- Keeps neighbouring balls from rubbing in the closed row of a slewing bearing.
- Balls: 90 of 40 mm, 43.28 mm from centre to centre, with one spacer in each gap.
- Track: about 40.6 mm across. The spacer must never turn over in it.
- Way in: a round hole of 45 mm, with the spacer already facing along the track.
- The closed row needs 20 to 38 mm of total play, and enough of it for the last ball to slip in between two spacers.
- Load: only the push of one ball on the next, at up to 7 rpm.
- Runs in grease, -20 to +70 °C.
- 27,000 a year.

At 27,000 a year a mould pays, and PA6 runs quietly against steel in grease. The spacer is the same on both sides, so the mould parts at mid-web and each half draws with 1 degree of draft.

It is 38 mm in diameter and 21 mm long, about 43.1 mm over the corners. That passes the 45 mm hole but can't turn over in a 40.6 mm track.

Each side is a cup of 20.2 mm radius for the ball's 20 mm radius. The web between the cups is 2.95 mm, which leaves 0.33 mm in each gap and 29 mm in the row. The cups are 9 mm deep, so the last ball needs 18 mm.

A solid cup would be thick at the rim and sink as it cools. Instead a 2.5 mm floor and rim carry a hub and eight 2 mm ribs, and the pockets between them hold grease.

The model, in build123d:

```python
"""Spacer."""

from math import radians, tan
from build123d import *

EDGE = 1
SPACER_D, SPACER_L = 38, 21  # 43 over the corners: it passes the filling hole, but can't turn over in the track
SPACER_WEB = 2.95  # between the cups' bottoms, +-0.1: the row keeps 20 to 38 of play, and filling takes 18
CUP_R = 20.2
SPACER_WALL, SPACER_HUB = 2.5, 10
RIBS, RIB_T = 8, 2
DRAFT = 1

rim, hub, floor, end = SPACER_D / 2, SPACER_HUB / 2, SPACER_WALL / 2, SPACER_L / 2
taper = end * tan(radians(DRAFT))
with BuildPart() as spacer:
    with BuildSketch(Plane.XZ):
        Polygon((0, 0), (rim, 0), (rim - taper, end), (rim - SPACER_WALL + taper, end), (rim - SPACER_WALL, floor),
                (hub, floor), (hub - taper, end), (0, end), align=None)
        fillet(vertices().group_by(Axis.Y)[1].sort_by(Axis.X)[-1], EDGE)
    revolve(axis=Axis.Z)
    with BuildSketch():
        with PolarLocations((hub + rim) / 2 - EDGE, RIBS):
            Rectangle(rim - hub, RIB_T)
    extrude(amount=end, taper=DRAFT)
    with Locations((0, 0, SPACER_WEB / 2 + CUP_R)):
        Sphere(CUP_R, mode=Mode.SUBTRACT)
    mirror(about=Plane.XY)

result = spacer.part
```
